One of two posts that hold trays and display head above a serving robot's base. Datum in mm: the ground midway between the wheels, y rearward, z up. Its inner face lies at x 212, against a steel flange with M6 threads at y −108, −60 and 52, z 218 and 248, and a 24 cable hole at y −4, z 234. Four tray frames bolt on at z 346.5, 525.5, 704.5 and 883.5, each at two places, from the lowest up: y −92/72, −42/98, 8/124 and 58/150. A three-tray layout uses y 8 and 98 at z 585.5, and y 58 and 124 at z 824.5. The head bolts on at y 129 and 159, z 1,092; its leads pass at y 144, z 1,060, with room for two fingers. Covers leave about 30 outward. On the inner face, from z 328 up, lies a plastic cover 3 thick; trays and head are bolted through it, and their bolts must not clamp it. The post takes 35 N sideways at z 1,177. 3,000 a year.

The bolt places climb backwards, so the post leans. A flat web can follow them with any outline, and two flanges turned outward stiffen it inside the covers. It is laser cut and bent from 3.04 mm S235, as a channel 20 mm deep from z 200 to 1,010. Above that the web tapers to the head's bolts.

At the foot, 35 N × 0.93 m = 32.5 N m on about 690 mm³ gives 47 MPa. The weakest place is higher up, beside the 38 mm window for the head's leads. There about 43 mm of flat web are left, or 66 mm³, and 4.1 N m gives 62 MPa. That is well below the yield of 235, so the flanges needn't reach the top.

Tray and head places are 7.1 mm holes. The trays' take pressed-in threaded standoffs, because 3 mm of sheet is too thin for good M5 threads. The head's take plain pressed-in sleeves, for bolts that pass from outside into the head's own threads. Both reach through the inner cover, so no bolt clamps plastic. Both layouts are cut in every post. Two 60 mm holes save weight.

The part in FreeCAD (millimetres):

```python
"""Right upright."""

import FreeCAD as App
import Part
from FreeCAD import Vector

WALL = 3
INNER_X = 209  # the inner cover's face, toward the trays
TRAY_PITCH = 179
TRAY_Z = [341 + k * TRAY_PITCH for k in range(4)]
NECK_Y = 144
NECK_SCREW_Z = 1092
NECK_SCREW_PITCH = 30
NECK_CABLE_Z, PILLAR_HOLE_D = 1060, 38  # the head's leads lie coiled in the necks, and two fingers draw them out through this window
NECK_SCREWS = [(NECK_Y + s * NECK_SCREW_PITCH / 2, NECK_SCREW_Z) for s in (1, -1)]
CLEAR = {3: 3.4, 3.5: 4, 4: 4.5, 5: 5.5, 6: 6.6}
SLEEVE_D = 7.1
FRAME_T, FRAME_R = 3.04, 3.2  # the sheet's thickness and its inner bend radius
WEB_X = INNER_X + WALL  # the uprights' inner faces
UPRIGHT_BOLTS = [(y, z) for y in (-108, -60, 52) for z in (218, 248)]
RISER_Y, RISER_Z, RISER_D = -4, 234, 24  # cable way into the pillars
UPRIGHT_Z0, UPRIGHT_Z1, UPRIGHT_TOP, UPRIGHT_FLANGE = 200, 1010, 1100, 20
UPRIGHT_FRONT, UPRIGHT_REAR = (-144, 78), (71, 186)  # the web's edges at its foot and at the flanges' top
TRAY_BOLT_RISE = 5.5
TRAY_BOLT_Y = [(58 - 50 * k, 150 - 26 * k) for k in (3, 2, 1, 0)]
TRAY_BOLTS = [(y, z + TRAY_BOLT_RISE) for z, pair in zip(TRAY_Z, TRAY_BOLT_Y) for y in pair]
SPARE_BOLTS = [(y, z + TRAY_BOLT_RISE) for z, k in ((580, 1), (819, 2)) for y in (TRAY_BOLT_Y[k + 1][0], TRAY_BOLT_Y[k][1])]  # the three-tray layout, which takes 2 mm washers

UP = Vector(1, 0, 0)  # the web's normal


def bend(a, b, thickness, radius):
    """Bends the sheet up along its edge a to b, with the sheet on the left; gives the bend and the direction out of the sheet's edge."""
    run = (a - b).normalize()
    edge = Part.Face(Part.makePolygon([a, b, b + UP * thickness, a + UP * thickness, a]))
    return edge.revolve(a + UP * (thickness + radius), run, 90), UP.cross(run)


def flange(a, b, thickness, radius, length, corner=3):
    """A plain flange with round corners; its length is the flat beyond the bend."""
    curve, out = bend(a, b, thickness, radius)
    shift = (out + UP) * (thickness + radius)
    a, b = a + shift, b + shift
    outline = Part.makePolygon([a, b, b + UP * length, a + UP * length, a])
    leg = Part.Face(outline).extrude(out * -thickness)
    corners = [e for e in leg.Edges if abs(e.Length - thickness) < 0.01 and e.CenterOfMass.x > a.x + length - 0.01]
    return [curve, leg.makeFillet(corner, corners)]


def circles(places, d):
    """Cutters for holes in the web."""
    return [Part.makeCylinder(d / 2, FRAME_T, Vector(WEB_X, y, z), UP) for y, z in places]


def make_upright_right():
    (front0, front1), (rear0, rear1) = UPRIGHT_FRONT, UPRIGHT_REAR
    outline = [(front0, UPRIGHT_Z0), (rear0, UPRIGHT_Z0), (rear1, UPRIGHT_Z1), (NECK_Y + 30, UPRIGHT_TOP), (NECK_Y - 30, UPRIGHT_TOP), (front1, UPRIGHT_Z1)]
    points = [Vector(WEB_X, y, z) for y, z in outline]
    web = Part.Face(Part.makePolygon(points + points[:1])).extrude(UP * FRAME_T)
    web = web.makeFillet(14, [e for e in web.Edges if abs(e.Length - FRAME_T) < 0.01 and e.CenterOfMass.z > UPRIGHT_TOP - 0.01])

    holes = circles(UPRIGHT_BOLTS, CLEAR[6])
    holes += circles([(RISER_Y, RISER_Z)], RISER_D)
    holes += circles(TRAY_BOLTS + SPARE_BOLTS + NECK_SCREWS, SLEEVE_D)
    holes += circles([(NECK_Y, NECK_CABLE_Z)], PILLAR_HOLE_D)
    holes += circles([(sum(pair) / 2 + 18, z + TRAY_PITCH * 0.6) for z, pair in zip(TRAY_Z, TRAY_BOLT_Y)][::3], 60)  # lightening
    web = web.cut(holes)

    flanges = []
    for a, b in (((rear0, UPRIGHT_Z0), (rear1, UPRIGHT_Z1)), ((front1, UPRIGHT_Z1), (front0, UPRIGHT_Z0))):
        flanges += flange(Vector(WEB_X, *a), Vector(WEB_X, *b), FRAME_T, FRAME_R, UPRIGHT_FLANGE - FRAME_T - FRAME_R, 4)
    return web.multiFuse(flanges).removeSplitter()


result = make_upright_right()
Part.show(result)
```
